Two of these hold a rover arm's turret during launch, then withdraw for good. Eight a year.

All distances run outward from the lock's centre, along the pin.

- A fixed block has a middle cheek to 5.5 mm, a slot from 5.5 to 14.5, and an outer cheek from 14.5 to 23. Both cheeks are bored 6.0 mm. The opposite pin enters the middle cheek from its other side, so stay on your half.
- The turret's lug, 5 mm thick with a 6.1 mm eye, stands in the middle of the slot.
- A spring plate moves the pin. Its 6.0 mm bore runs from 23 to 40 when set. The spring pushes it outward 12 mm, and the slot must then be clear.
- Beyond, a bracket with a 7.0 mm bore guides the tail from 52 to 76.

The lug's load is estimated at 5.3 kN across the pin. The spring has only 16 N left at the end of its stroke, so nothing may bind.

Bending decides the material. With supports about 1 mm inside the cheeks, the moment is 2,650 N × 4.25 mm = 11.3 N m. On a 5.92 mm shank that is about 550 MPa, so I turn the pin from quenched and tempered 42CrMo4.

The shank has 0.08 mm of play in the block. Set, its tip is 2.6 mm from the centre, 2.9 mm deep in the middle cheek. Fired, it stands at 14.6, just 0.1 mm outside the slot. An 0.8 mm chamfer leads it.

Behind the shank, an 8 mm long seat of 6.02 mm is pressed into the spring plate. The tail then steps up to 6.8 mm. That shoulder bears on the plate's outer face, so the spring pushes the pin out directly and does not rely on the press fit.

The tail is 21 mm long and has 0.2 mm of play in the bracket. The pin is coated, with the press seat masked to keep its size. The coat may be at most 0.01 mm thick, which leaves the shank 0.06 mm of play in the block. A coat of 0.04 mm, as paint easily reaches, would fill the bore and bind the pin.

The model, in CadQuery:

```python
"""Lock pin. Set, it passes through a lug of the turret into the block's middle cheek. The block guides it; its tail runs loose in the bracket."""

import cadquery as cq

FIT = 0.04
LEAD = 0.3
TIGHT = 0.02


class LOCK:
    pin = 6
    tail = 7
    tip = 14.6
    yoke = (48, 52)
    end = 76
    tail_play = 0.2


shank, tail, (inner, outer), end = LOCK.pin - 2 * FIT, LOCK.tail - LOCK.tail_play, LOCK.yoke, LOCK.end - 3

result = (
    cq.Workplane("XZ")
    .moveTo(0, LOCK.tip)
    .lineTo(shank / 2 - 0.8, LOCK.tip)
    .lineTo(shank / 2, LOCK.tip + 0.8)
    .lineTo(shank / 2, inner - 5)
    .lineTo((LOCK.pin + TIGHT) / 2, inner - 4)
    .lineTo((LOCK.pin + TIGHT) / 2, outer)
    .lineTo(tail / 2, outer)
    .lineTo(tail / 2, end - LEAD)
    .lineTo(tail / 2 - LEAD, end)
    .lineTo(0, end)
    .close()
    .revolve(360, (0, 0, 0), (0, 1, 0))
)
```
